- Hangs under a robot's turning shoulder and strikes a fixed pin at both ends of the swing.
- Datum: its seat, a level face on the aluminium shoulder that looks down. The seat runs from radius 109 to 154 about the swing axis and is 82 mm long around it.
- Pin: centre at radius 141. A rubber ring round its head, Ø26, lies 32.5 to 44.5 mm below the seat; its steel shank, Ø25, begins under that.
- Contact must come 8.8° before dog and pin would line up.
- A fixed reducer case fills radius 125 up to 37.5 mm below the seat, and radius 106 up to 32.5. A fixed deck lies 48 mm below the seat.
- Drive at peak torque: 12 kN on the pin. Crash at full speed: 30 kN, in which the pin bends and this part must survive.
- Coolant splashes; 3,000 a year.

Contact 8.8° early at radius 141 means 21.6 mm between centres. Less the ring's 13 mm, that leaves half the width of a 17 mm tooth.

Only this tooth reaches down to the pin. It starts at radius 128, 3 mm outside the reducer case, and ends 3 mm above the deck. The rest of the block stops 16 mm higher and clears case and pin.

A crash on its lower edge bends the tooth with 30 kN × 16 mm = 480 N m. Its 17 x 21 mm root then sees about 475 MPa, which quenched and tempered 42CrMo4 bears. The block is sawn from bar, then milled and drilled in one set-up.

Two M12 screws, 39 mm apart, hold it from below with sunk heads. In a crash the far one takes about 25 kN from tipping. At 60 kN of preload each, friction holds about 18 kN: enough for the drive, but a crash may shift the dog slightly in its screw holes.

CAD program (FreeCAD, mm):

```python
"""J1 dog. The z axis is the swing axis and counts up from the robot's foot: the seat lies at z = 317.5, and the tooth on +x."""

import FreeCAD as App
import Part
from FreeCAD import Vector

STOCK = 2.5  # on cast faces that are machined
CLEAR = 13.5
SPOT = 20

BULGE_TOP = 272
DOG_TRACK = BULGE_TOP - STOCK  # the fixed deck that the dog passes over, as machined
J1_DOG_IN, J1_DOG_W, J1_DOG_L, J1_DOG_H, J1_DOG_GRIP = 109, 40, 64, 45, 16
J1_DOG_UNDER = DOG_TRACK + 3
J1_DOG_SEAT = J1_DOG_UNDER + J1_DOG_H
TOOTH_IN, TOOTH_W, TOOTH_H = 128, 17, 16
J1_DOG_SCREWS = [(121, y, J1_DOG_SEAT) for y in (-19.5, 19.5)]

body = Part.makeBox(J1_DOG_W, J1_DOG_L, J1_DOG_H - TOOTH_H,
                    Vector(J1_DOG_IN, -J1_DOG_L / 2, J1_DOG_UNDER + TOOTH_H))
tooth = Part.makeBox(J1_DOG_IN + J1_DOG_W - TOOTH_IN, TOOTH_W, TOOTH_H,
                     Vector(TOOTH_IN, -TOOTH_W / 2, J1_DOG_UNDER))
piece = body.fuse(tooth).removeSplitter()

cuts = []
for x, y, z in J1_DOG_SCREWS:
    head = z - J1_DOG_GRIP
    # The flat seats under the screws' heads
    cuts.append(Part.makeCylinder(SPOT / 2, 14, Vector(x, y, head - 14)))
    # The clearance holes
    cuts.append(Part.makeCylinder(CLEAR / 2, J1_DOG_GRIP + 0.7, Vector(x, y, head - 0.2)))

result = piece.cut(cuts).removeSplitter()
Part.show(result)
```
